Two of these shafts, front and rear, lift a mower's cutting deck, which makes 8,000 a year. Each turns in plastic bearings for a 20 mm shaft, fixed to two frame plates whose inner faces are 388 mm apart; the welded frame varies by a millimetre or so. Steel crank arms 100 mm long are welded on, 166 mm each side of the middle, and each carries about 40 N of deck. At the rear, a hand lever's round stub reaches into the shaft's right end and is held by an M6 screw across it, 44 mm in from the plate. If the deck strikes a stump, 50 N·m pass through that screw. Front and rear should be the same part.

A hollow shaft suits the lever, whose stub can sit inside it, so I saw the shaft from bright precision tube, 20 x 2.5 mm, which fits the bearings as it comes. Mild steel welds readily to the cranks.

The stump's 50 N·m over 1,074 mm³ make 47 MPa in the plain tube. The screw's hole is worked harder: across the walls' mean diameter of 17.5 mm, the same torque presses the screw on each wall with 2,860 N, which over 6 x 2.5 mm is 190 MPa. Mild steel yields at 235 MPa, so the hole holds, with about a fifth in hand. Stiffness matters as much, since the lever acts at one end only: the far crank's 4 N·m twist the tube by 0.0015 rad, and that side of the deck sags by 0.15 mm.

At 385.4 mm long, the shaft ends 1.3 mm short of each plate, which takes up the scatter of the welded frame. One 6.1 mm hole crosses it 150 mm from the middle for the lever's screw. The front shaft has the hole too and doesn't use it; that costs less than keeping a second part.

CAD program (FreeCAD, mm):

```python
"""Cross shaft."""

import FreeCAD as App
import Part
from FreeCAD import Vector

CAGE_X = 196
PLATE_T = 4
SHAFT_D = 20
SHAFT_BORE = 15
SHAFT_PLAY = 1.3
STUB_PIN_X = -150
Y = Vector(0, 1, 0)


def ring(bore, outside, z0, z1):
    base = Vector(0, 0, z0)
    return Part.makeCylinder(outside / 2, z1 - z0, base).cut(Part.makeCylinder(bore / 2, z1 - z0, base))


def bore(point, way, d, reach=45):
    """A hole or tube notch: its mouth, direction, diameter and depth."""
    way = Vector(way).normalize()
    return Part.makeCylinder(d / 2, 2 * reach, Vector(point) - way * reach, way)


SHAFT_END = CAGE_X - PLATE_T / 2 - SHAFT_PLAY
SHAFT_HOLES = [bore((0, 0, STUB_PIN_X), Y, 6.1, 11)]

result = ring(SHAFT_BORE, SHAFT_D, -SHAFT_END, SHAFT_END).cut(SHAFT_HOLES)
Part.show(result)
```
